Wall panels in an air shower come off for service and must seal again each time. This is the level strip of the gasket behind them, along its top or bottom; upright strips meet it at the corners.

Measure inward from the panel's edge. The panels are 840 mm wide, and the gasket's outline is 22 mm in along the panel's edges. The left wall's tall panel has two gaskets, one above the other; where they meet, a row of standoffs runs between them, its centres 9 mm from each outline, as at the panel's edge. Standoffs of 14 mm diameter, centred 13 in, hold the panel's back 7 mm off the wall. The wall's opening begins 37 in at the narrowest place. A stiffener's foot, 1 mm thick, is welded on the back of the panels with nozzles; at the closest it begins 13 mm inward of the gasket's outline. The strip stays on the panel when it is taken off.

Behind some panels is filtered air at 500 Pa. Between screws the panel may then lift by an estimated 0.8 mm, and the joint must stay shut. Expect 5 to 40 °C and daily wiping nearby with 70% isopropanol. A booth takes six, so 3000 a year.

The seal must follow a panel that moves 0.8 mm, with little force on thin sheet. A hollow section does that better than a solid one: 12 mm wide, 8.8 high, with 1.5 mm walls. Screwed down to 7 mm it is squeezed by 1.8, so 1 mm of squeeze is left where the panel lifts. The hollow is 5.8 mm high and still about 4 when squeezed, so the strip never goes solid.

The back is flat, to be glued on the panel. The other side has 4.8 mm rounded corners and meets the wall with its crown.

EPDM stands isopropanol and this temperature range. The section is constant, so it is extruded and cut to length.

The outer edge is 840 - 2 x 22 = 796 mm long, and both ends are mitred at 45 degrees to close on the upright strips. In place it clears the standoffs by 2 mm, the opening by 3 and the stiffener's foot by only 1, so it must be glued on true.

The part in OpenSCAD (millimetres):

```openscad
// Cross gasket. Its outer edge is on y = 0, 22 in from the panel's edge or 9 from the centres of the tall panel's middle standoffs, and y points inward; its back is on z = 0.

$fn = 96;

PANEL_W = 840;
GASKET_IN = 22;
GASKET_W = 12;
GASKET_H = 8.8;  // squeezed to 7

length = PANEL_W - 2 * GASKET_IN;
eps = 1;

// Hollow D section of a seal, standing on its glued back.
module bulb(width, height, wall = 1.5) {
    difference() {
        bulb_outline(width, height, 0.4 * width);
        offset(delta = -wall) bulb_outline(width, height, 0.4 * width);
    }
}

// Rectangle with its two top corners rounded.
module bulb_outline(width, height, r) {
    intersection() {
        square([width, height]);
        hull()
            for (x = [r, width - r], y = [-r, height - r])
                translate([x, y]) circle(r);
    }
}

// Plan of the member, mitred at 45 degrees at both ends.
module mitred_plan() {
    low = -eps;
    high = GASKET_W + eps;
    polygon([
        [-length / 2 + low, low],
        [length / 2 - low, low],
        [length / 2 - high, high],
        [-length / 2 + high, high]
    ]);
}

module member() {
    intersection() {
        rotate([90, 0, 90])
            linear_extrude(length + 4 * eps, center = true)
                bulb(GASKET_W, GASKET_H);
        translate([0, 0, -eps])
            linear_extrude(GASKET_H + 2 * eps)
                mitred_plan();
    }
}

member();
```
